- Two of these hold an electronics pod up against two saddles under an underwater vehicle's deck.
- Pod: hard-anodised aluminium tube, 170 mm outside, axis level. With its contents it weighs about 9 kg in air.
- Saddle: 20 mm thick along the pod. Its lower faces end 0.5 mm above the pod's axis and have M6 threads, pointing up, 101 mm either side of it.
- Worst load: a jerk of three times the weight while the vehicle hangs from a crane, about 130 N on each.
- The pod must come out downward, and mustn't slide or turn.
- Sea water and sun. Yearly need: 80.

This is a half-round strap with two ears. I rout it from 20 mm black acetal sheet, the saddle's own thickness. Acetal takes up little water, doesn't corrode and won't scratch the pod's anodising.

The band is 9 mm thick. Each side carries 65 N over 9 × 20 mm, or 0.4 MPa, so the screws' tension matters more than the pod's weight. The ears are therefore 20 mm deep and reach 110 mm from the axis, which leaves 5.7 mm outside each 6.6 mm screw hole.

The ears stop 0.5 mm below the axis. With the saddle's 0.5 that makes a 1 mm gap, so the screws squeeze the tube before the faces meet, and friction keeps it from turning. A 4 mm radius eases the corner where each ear meets the band.

The model, in build123d:

```python
"""Pod clamp, drawn lying flat: z runs along the pod's axis, and y points up once it is fitted."""

from typing import NamedTuple
from build123d import *

Y = Vector(0, 1, 0)
SIDES = (-1, 1)  # the two ears
PITCH = {3: 0.5, 4: 0.7, 5: 0.8, 6: 1, 8: 1.25, 10: 1.5, 12: 1.75}  # ISO coarse threads
CLEAR = {3: 3.4, 4: 4.5, 5: 5.5, 6: 6.6, 8: 9}


class Drilled(NamedTuple):
    """A hole from its mouth. With a tapped depth, d is the thread's diameter."""
    at: tuple
    along: tuple
    d: float
    depth: float
    tapped: float = 0
    pitch: float = 0
    sink: float = 0
    reamed: bool = False


PLATE = 20  # all frame plates, saddles and clamps
CLAMP_RING, CLAMP_SCREW_OUT, CLAMP_EAR, EAR_T, SLIT, CLAMP_R = 9, 16, 25, 20, 0.5, 4
POD_D = 170


def cutters(holes):
    """The room that drills, taps and countersinks leave."""
    out = []
    for hole in holes:
        start = Plane(Vector(hole.at), z_dir=Vector(hole.along))
        core = hole.d - (hole.pitch or PITCH[hole.d]) if hole.tapped else hole.d
        if hole.depth > hole.tapped:
            out.append(Solid.make_cylinder(core / 2, hole.depth, start))
        if hole.tapped:
            out.append(Solid.make_cylinder(hole.d / 2, hole.tapped, start))
        if hole.sink:
            out.append(Solid.make_cone(hole.sink / 2, core / 2 - 0.1, (hole.sink - core) / 2 + 0.1, start))
    return out


def clamp_holes(bore, gap):
    return [Drilled((side * (bore / 2 + CLAMP_SCREW_OUT), -gap - EAR_T, PLATE / 2), Y, CLEAR[6], EAR_T) for side in SIDES]


def clamp(bore, gap):
    """The strap that closes a saddle; its ears end gap short of the bore's axis."""
    ear = bore / 2 + CLAMP_EAR
    with BuildPart() as part:
        with BuildSketch() as strap:
            Circle(bore / 2 + CLAMP_RING)
            split(bisect_by=Plane.XZ.offset(gap))
            with Locations((0, -gap - EAR_T / 2)):
                RectangleRounded(2 * ear, EAR_T, 2)
            fillet([v for v in strap.vertices() if abs(v.Y + gap + EAR_T) < 0.01 and abs(v.X) < bore / 2 + CLAMP_RING], CLAMP_R)
            Circle(bore / 2, mode=Mode.SUBTRACT)
        extrude(amount=PLATE)
        add(cutters(clamp_holes(bore, gap)), mode=Mode.SUBTRACT)
    return part.part


POD_CLAMP = (POD_D, SLIT)

result = clamp(*POD_CLAMP)
```
